A gearbox turns a large slewing ring through this pinion. Heights run from the gearbox's mounting face, which looks down. The ring has 122 outside teeth of module 5 and 20 degrees, from 22 to 68 mm below the face, and its axis lies 352.5 away. The gearbox's hollow output has a 25 bore for an 8 x 7 x 32 key, and a clamp hub that grips the shaft and keeps it from dropping out; the bore begins 2 above the face, behind an opening of 36. A plate 19 thick with a 46 hole lies directly under the gearbox. The ring needs up to 620 Nm, in both directions, and the output runs at up to 187 rpm. Each machine has one, so 24 are needed a year.

The centre distance leaves 2 x 352.5 / 5 - 122 = 19 teeth. They are 44 wide and start 23 below the gearbox, so they stay 1 mm inside the ring's teeth at each end. Each tooth is 0.2 thinner than nominal for backlash.

At the ring's pitch radius of 305, 620 Nm is 2,030 N. Sideways, with the tooth angle, 2,160 N acts 47 from the stub's shoulder and bends the 25 mm stub with 102 Nm, or 66 MPa. Between stub and teeth the neck is therefore 34, as thick as the 36 opening lets in, with a 1 mm fillet at the gear.

Pinion and shaft are one piece of 42CrMo4, turned, keyseated and hobbed. The neck lies well below the tooth roots, so the hob runs out freely. Only the teeth are induction-hardened.

The model, in CadQuery:

```python
"""C pinion."""

import math
import cadquery as cq

SHAFT_D = 25
STUB_PLAY = 0.02
STUB_L = 50
SHAFT_CHAMFER = 1
BEARING_W = 15
KEY_W, KEY_H, KEY_L, KEY_SEAT = 8, 7, 32, 4  # DIN 6885 A
HEAD_T = 40
POCKET_DEPTH = 21
JOURNAL = POCKET_DEPTH + BEARING_W
STUB_KEY = JOURNAL + STUB_L - 4 - KEY_L / 2
C_MODULE = 5
C_TEETH = 19
C_FACE = 44
BACKLASH = 0.2
TABLE_T = 22
PINION_STUB, PINION_NECK_D, NECK_R, C_NECK = 46, 34, 1, TABLE_T + 1


def polar(radius, angle):
    return cq.Vector(radius * math.cos(math.radians(angle)), radius * math.sin(math.radians(angle)), 0)


def gear_section(module, teeth):
    """Involute teeth of 20 degrees with the root fillet that a hob leaves, the first on +x."""
    pitch_r, pressure, step = module * teeth / 2, math.radians(20), 360 / teeth
    base, root, tip = pitch_r * math.cos(pressure), pitch_r - 1.25 * module, pitch_r + module
    thick = (math.pi * module / 2 - BACKLASH) / 2

    def half(radius):
        roll, slide = math.acos(min(base / radius, 1)), math.sqrt(radius**2 - root**2)
        involute = thick / pitch_r + math.tan(pressure) - pressure - math.tan(roll) + roll
        rounding = 0.11 * module * math.exp(5 * (root - radius) / module)
        trochoid = (thick + 1.25 * module * math.tan(pressure) + rounding) / pitch_r - abs(math.atan(slide / root) - slide / pitch_r)
        return math.degrees(trochoid if radius < base else min(involute, trochoid))

    flank = [(r, half(r)) for r in (root + (tip - root) * f for f in (0, 0.02, 0.08, 0.2, 0.35, 0.5, 0.75, 1))]
    edges = []
    for mid in (k * step for k in range(teeth)):
        rise, fall = (cq.Edge.makeSpline([polar(r, mid + side * angle) for r, angle in flank]) for side in (-1, 1))
        crest = cq.Edge.makeThreePointArc(polar(tip, mid - flank[-1][1]), polar(tip, mid), polar(tip, mid + flank[-1][1]))
        gap = cq.Edge.makeThreePointArc(polar(root, mid + flank[0][1]), polar(root, mid + step / 2), polar(root, mid + step - flank[0][1]))
        edges += [rise, crest, fall, gap]
    return cq.Wire.assembleEdges(edges)


def keyseat(z, shaft=SHAFT_D):
    """DIN 6885 seat on the +x side of a shaft along z."""
    return cq.Workplane("YZ", origin=(shaft / 2 - KEY_SEAT, 0, z)).slot2D(KEY_L, KEY_W, 90).extrude(KEY_H)


stub = cq.Workplane("XY").circle((SHAFT_D - STUB_PLAY) / 2).extrude(PINION_STUB).faces(">Z").edges().chamfer(SHAFT_CHAMFER)
neck = cq.Workplane("XY", origin=(0, 0, -C_NECK)).circle(PINION_NECK_D / 2).extrude(C_NECK + 2)
gear = (
    cq.Workplane("XY")
    .add(gear_section(C_MODULE, C_TEETH))
    .toPending()
    .extrude(C_FACE)
    .translate((0, 0, -C_NECK - C_FACE))
)

reach = PINION_NECK_D / 2 + 1
root = cq.selectors.BoxSelector((-reach, -reach, -C_NECK - 0.1), (reach, reach, -C_NECK + 0.1), boundingbox=True)

result = (
    stub.union(neck)
    .union(gear)
    .edges(root)
    .fillet(NECK_R)
    .cut(keyseat(STUB_KEY - HEAD_T))
)
```
